The rear end of a robot's joint motor needs closing, and its rotor's rear bearing needs a seat. We build four such motors a year.

Datum: the housing's rear face, on the axis; distances run backward. The housing has a 60.04 mm bore, free of the stator for 8 mm inside, and three M3 threads on a 66 mm circle at 0, 120 and 240 degrees. Midway between two of the threads, a bush for the motor's leads stands 0.5 mm into the bore, starting 2.3 mm inside the datum.

The bearing is 20 x 32 x 7 and lies from -2 to 5 mm. The shaft runs on through it at up to 3,000 rpm. A 0.6 N m brake mounts at 7 mm: its flange is 52 mm across, with three M3 screws on a 46 mm circle at the same angles. A thin cover, 72.06 mm inside, slides over from behind to the datum and is centred here; its two M3 screws enter radially at 90 and 270 degrees, 3.5 mm back.

This piece holds the rotor in line with the housing, so concentricity decides the process. It is turned from 6061-T6 bar, with spigot, bearing seat and outside diameter all open to the front, where one chucking can cut them.

The spigot is 60 mm across and 2 mm long and centres the cap in the housing. The seat is 32.04 mm, leaving 0.04 mm for retaining compound, and a 2 mm lip with a 28 mm opening stops the bearing from behind.

The flange is 7 mm thick, which puts the brake where it belongs and leaves room for the cover's radial M3 threads, 8 mm deep. Its 72 mm rim centres the cover.

The housing's screws sit at 33 mm radius, so their 5.5 mm heads fit between the brake's flange and the cover. That leaves 1.3 mm of metal outside each hole. The brake's screws get threads on their 46 mm circle.

The model, in CadQuery:

```python
"""Large cap. z runs forward along the axis, and the datum, the housing's rear face, lies at z = -48."""

import cadquery as cq

CLEAR = {3: 3.4}  # screw clearance holes, ISO 273
LEAD_IN = 0.5
GLUE_GAP = 0.04  # for retaining compound
CAP_T = 7

stator, stack, cap, cap_circle, board_circle = 60, 22, 72, 66, 46
bearing_seat, width = 32, 7  # 6804
seal = (26, 4)
wall = 4 + seal[1] + width  # front wall with its seal and bearing
length = wall + stack + 11
back = length + CAP_T  # outer face of the cap

seat, lip, front = (bearing_seat + GLUE_GAP) / 2, bearing_seat / 2 - 2, 2 - length

# Half section (radius, z), its square outer corners chamfered
piece = (
    cq.Workplane("XZ")
    .polyline([
        (seat, front), (stator / 2, front), (stator / 2, -length), (cap / 2, -length),
        (cap / 2, -back), (lip, -back), (lip, 2 - back), (seat, 2 - back),
    ])
    .close()
    .revolve(360, (0, 0), (0, 1))
    .edges("%CIRCLE")
    .filter(lambda e: e.Center().z > front - 0.1 or e.radius() > stator / 2 + 1 or e.radius() < seat - 1)
    .chamfer(LEAD_IN)
)

# Board screws and cap screws
piece = (
    piece.copyWorkplane(cq.Workplane("XY", origin=(0, 0, front)))
    .polarArray(board_circle / 2, 0, 360, 3)
    .hole(3)
    .copyWorkplane(cq.Workplane("XY", origin=(0, 0, front)))
    .polarArray(cap_circle / 2, 0, 360, 3)
    .hole(CLEAR[3])
)

# Cover screws, from the rim inward
for plane, y in (("ZX", cap / 2), ("XZ", -cap / 2)):
    piece = (
        piece.copyWorkplane(cq.Workplane(plane, origin=(0, y, -(length + CAP_T / 2))))
        .pushPoints([(0, 0)])
        .hole(3, 8)
    )

result = piece
```
